Behind each push key of a splash-proof robot something must seal the key's hole from inside and push the key back out. The datum is the flat inner face of the housing wall: the key's flange, 10.7 × 3.9 mm, lies against it and is 0.9 mm thick, a 1.6 mm stem runs on to 1.8 mm depth, and the switch's plunger waits at 2.0 mm, to be reached by the stem itself after 0.2 mm and pressed 0.2 mm further. Light pipes with 2.6 mm heads stand 9.1 mm to either side of the key's centre; 40,000 are needed a year.

One soft dish does both jobs. I mould it in EPDM of 40 Shore A, which stands weather and wet hands.

Its rim is 15 × 8 mm and bonds to the wall on a band about 1.5 mm wide. That rim ends 0.3 mm short of the light pipes' heads. The pocket is 0.8 mm deep for a 0.9 mm flange, so the floor is stretched by 0.1 mm and always holds the key outward.

The stem passes through a 1.3 mm hole and is gripped by 0.3 mm, which seals it. With a 0.8 mm floor the fitted dish ends at 1.7 mm depth, so the hard stem meets the switch and the click is not lost in rubber. The pocket leaves only about 0.5 mm of free floor round the flange, and a plain floor would make the key too stiff there. With a shear modulus of about 0.5 MPa, a ring 29 mm round, 0.8 mm thick and 0.53 mm wide gives 0.5 × 29 × 0.8 / 0.53 = 22 N/mm, so up to 11 N at the full 0.5 mm of stretch, where the switch itself needs 1.6 N. So a groove 1 mm wide and 0.5 mm deep runs round the floor inside the pocket, along its wall, and leaves 0.3 mm of rubber. It reaches 0.5 mm in under the flange, which then bears only on the middle of the floor, and the whole 1 mm is free to give. Cut in the back instead, it would leave the free ring 0.53 mm wide and the rubber's share at 4 N. The grooved ring, 28 mm round, gives 0.5 × 28 × 0.3 / 1 = 4.2 N/mm. That is about 2 N at most, or under 4 N together with the switch, and about 0.4 N to hold the key out at rest. The floor round the stem keeps its 0.8 mm. The pressing force still has to be tested.

CAD program (FreeCAD, mm):

```python
"""Button boot. Dish of 40 Shore A that grips a button's stem, seals it from inside and springs it back"""

import math

import FreeCAD as App
import Part
from FreeCAD import Vector

BUTTON_L = 9.4
BUTTON_H = 2.6
KEY_FLANGE = 0.9
BOOT_T, BOOT_HOLE_D, BOOT_PRELOAD = 0.8, 1.3, 0.1
BOOT_GROOVE_W, BOOT_WEB_T = 1, 0.3  # the thin ring that gives when the key is pressed


def rounded_rectangle(length, width, radius, z=0):
    """Wire of a rectangle with round corners, centred on the Z axis"""
    x, y = length / 2, width / 2
    cx, cy = x - radius, y - radius
    up = Vector(0, 0, 1)
    return Part.Wire([
        Part.makeLine(Vector(x, -cy, z), Vector(x, cy, z)),
        Part.makeCircle(radius, Vector(cx, cy, z), up, 0, 90),
        Part.makeLine(Vector(cx, y, z), Vector(-cx, y, z)),
        Part.makeCircle(radius, Vector(-cx, cy, z), up, 90, 180),
        Part.makeLine(Vector(-x, cy, z), Vector(-x, -cy, z)),
        Part.makeCircle(radius, Vector(-cx, -cy, z), up, 180, 270),
        Part.makeLine(Vector(-cx, -y, z), Vector(cx, -y, z)),
        Part.makeCircle(radius, Vector(cx, -cy, z), up, 270, 360),
    ])


def block(length, width, radius, depth, z=0):
    """Straight block, from z down"""
    return Part.Face(rounded_rectangle(length, width, radius, z)).extrude(Vector(0, 0, -depth))


def tapered_block(length, width, radius, depth, taper):
    """Block from z = 0 down that narrows by the taper angle on each side"""
    inset = depth * math.tan(math.radians(taper))
    top = rounded_rectangle(length, width, radius)
    bottom = rounded_rectangle(length - 2 * inset, width - 2 * inset, radius - inset, -depth)
    return Part.makeLoft([bottom, top], True, True)


boot = block(BUTTON_L + 5.6, BUTTON_H + 5.4, 2.6, BOOT_T)
boot = boot.fuse(
    tapered_block(BUTTON_L + 4.2, BUTTON_H + 4.2, 2.1, KEY_FLANGE + BOOT_T - BOOT_PRELOAD, 5)
).removeSplitter()
boot = boot.cut(tapered_block(BUTTON_L + 2.5, BUTTON_H + 2.5, 1.3, KEY_FLANGE - BOOT_PRELOAD, 5))

# groove in the pocket's floor, partly under the flange
floor_z = BOOT_PRELOAD - KEY_FLANGE
groove_depth = BOOT_T - BOOT_WEB_T
groove = block(BUTTON_L + 2.3, BUTTON_H + 2.3, 1.2, groove_depth, floor_z).cut(
    block(BUTTON_L + 2.3 - 2 * BOOT_GROOVE_W, BUTTON_H + 2.3 - 2 * BOOT_GROOVE_W, 0.5, groove_depth, floor_z)
)
boot = boot.cut(groove)
boot = boot.cut(Part.makeCylinder(BOOT_HOLE_D / 2, 4 * BOOT_T, Vector(0, 0, -3 * BOOT_T)))

result = boot.removeSplitter()
Part.show(result)
```
